Before the station's robot grips our telescope, its camera has to judge whether the gripper is centred and square. Give it something to look at.

The same part goes beside three grips: on a drum's end, on a deck over the telescope's nose, and on a tilted stand. Each place is a flat aluminium face at least 4 mm thick. About the part's centre, 60 × 76 mm is free at the tightest of the three, except that on the drum the edge of a quilted blanket cuts slantwise across one corner of that room, 36 mm from the centre. The camera looks straight down on the face. It must be able to see a tilt of a few degrees as well as a sideways error, in hard sunlight without glare.

Nothing touches it in use, but it must survive 8 g at launch. That makes three a year.

A flat mark shows a sideways error but hardly any tilt. Tilt needs depth, so I stand a post in the middle of a ring and let the camera compare the two.

The ring is 32 mm outside and 24 mm inside, and stands 2 mm above a 4 mm base. The post is 12 mm across and 22 mm high, so its tip is 16 mm above the ring. At 5° of tilt the tip appears shifted by 16 × tan 5° = 1.4 mm in a gap of 6 mm, which is easy to see if tip and ring stand out from what lies between them. The gap closes on one side only near 20°.

The base is 68 × 48 mm, scalloped on all four sides, with an M3 screw in each corner. On the drum, one corner runs 2.4 mm into the blanket's edge, so I ask the blanket's designer to trim it back by 4 mm there before the part goes on. That leaves a gap of 1.6 mm. Everything is milled from one piece of 6061, so the post can't lean or loosen. Black anodising keeps the glare down. But alone it leaves post, ring and base equally black, and the camera can hardly tell them apart. So after anodising, the post's tip and the ring's top face are painted with a matt white spacecraft paint; all the rest stays black.

The part in build123d (millimetres):

```python
"""Target."""

from typing import NamedTuple
from build123d import *

Z = Vector(0, 0, 1)
CUT = Mode.SUBTRACT


class Screws(NamedTuple):
    """A pattern of like screws. Each seat lies under a head, with its z axis pointing out of the work."""

    size: int
    length: int
    seats: list
    kind: str = "Screw"

    def on(self, *frames):
        return self._replace(seats=[frame * seat for frame in frames for seat in self.seats])

    def within(self, frame):
        return self.on(frame.inverse())


def grid(xs, ys, zs):
    return [(x, y, z) for x in xs for y in ys for z in zs]


def both(half):
    return (-half, half)


def facing(way, points):
    return [Location(Plane(point, z_dir=way)) for point in points]


def frame(origin, x_dir, z_dir):
    return Location(Plane(origin, x_dir, z_dir))


CLEARANCE = {3: 3.4, 4: 4.5, 5: 5.5, 6: 6.6, 8: 9, 10: 11}
HEAD = {3: 5.5, 4: 7, 5: 8.5, 6: 10, 8: 13, 10: 16}
TARGET_SIZE, TARGET_RING, TARGET_POST = (68, 48, 4), (24, 32), (12, 22)
TARGET_SCREWS = Screws(3, 8, facing(Z, grid(both(27), both(17), [TARGET_SIZE[2]])))


def block(x, y, z, radius=0, mode=Mode.ADD, plane=Plane.XY):
    """A box between three pairs of limits, its upright edges rounded."""
    prism([(x[0], y[0]), (x[1], y[0]), (x[1], y[1]), (x[0], y[1])], z, radius, mode, plane)


def slab(size, radius=0):
    """A box of length, width and height that stands on the origin."""
    block(both(size[0] / 2), both(size[1] / 2), (0, size[2]), radius)


def outline(corners, radius=0, plane=Plane.XY):
    """A polygon with rounded corners; a corner (x, y, r) has a radius of its own."""
    with BuildSketch(plane) as sketch:
        with BuildLine():
            Polyline(*[corner[:2] for corner in corners], close=True)
        make_face()
        for x, y, *own in corners:
            if r := (own[0] if own else radius):
                fillet(sketch.vertices().sort_by_distance((x, y, 0))[0], r)
    return sketch.sketch


def prism(corners, z, radius=0, mode=Mode.ADD, plane=Plane.XY):
    extrude(outline(corners, radius, plane.offset(z[0])), z[1] - z[0], dir=plane.z_dir, mode=mode)


def disc(d, z, at=(0, 0), mode=Mode.ADD):
    with Locations((*at, sum(z) / 2)):
        Cylinder(d / 2, abs(z[1] - z[0]), mode=mode)


def holes(seats, d, depth):
    with Locations(*seats):
        Cylinder(d / 2, depth, align=(Align.CENTER, Align.CENTER, Align.MAX), mode=CUT)


def clearance(screws, sunk=0):
    """Clearance holes for the screws, counterbored over their seats by sunk."""
    holes(screws.seats, CLEARANCE[screws.size], screws.length)
    if sunk:
        holes([seat * Pos(0, 0, sunk) for seat in screws.seats], HEAD[screws.size] + 1, sunk)


length, width, thickness = TARGET_SIZE
with BuildPart() as target:
    slab(TARGET_SIZE, 4)
    holes(facing(Z, grid(both(length / 2 + 2), [0], [thickness])), 22, thickness)
    holes(facing(Z, grid([0], both(width / 2 + 35), [thickness])), 80, thickness)
    disc(TARGET_RING[1], (0, thickness + 2))
    disc(TARGET_RING[0], (thickness, thickness + 2), mode=CUT)
    disc(TARGET_POST[0], (0, TARGET_POST[1]))  # its tip and the ring's top face are painted matt white after black anodising
    clearance(TARGET_SCREWS)

result = target.part
```
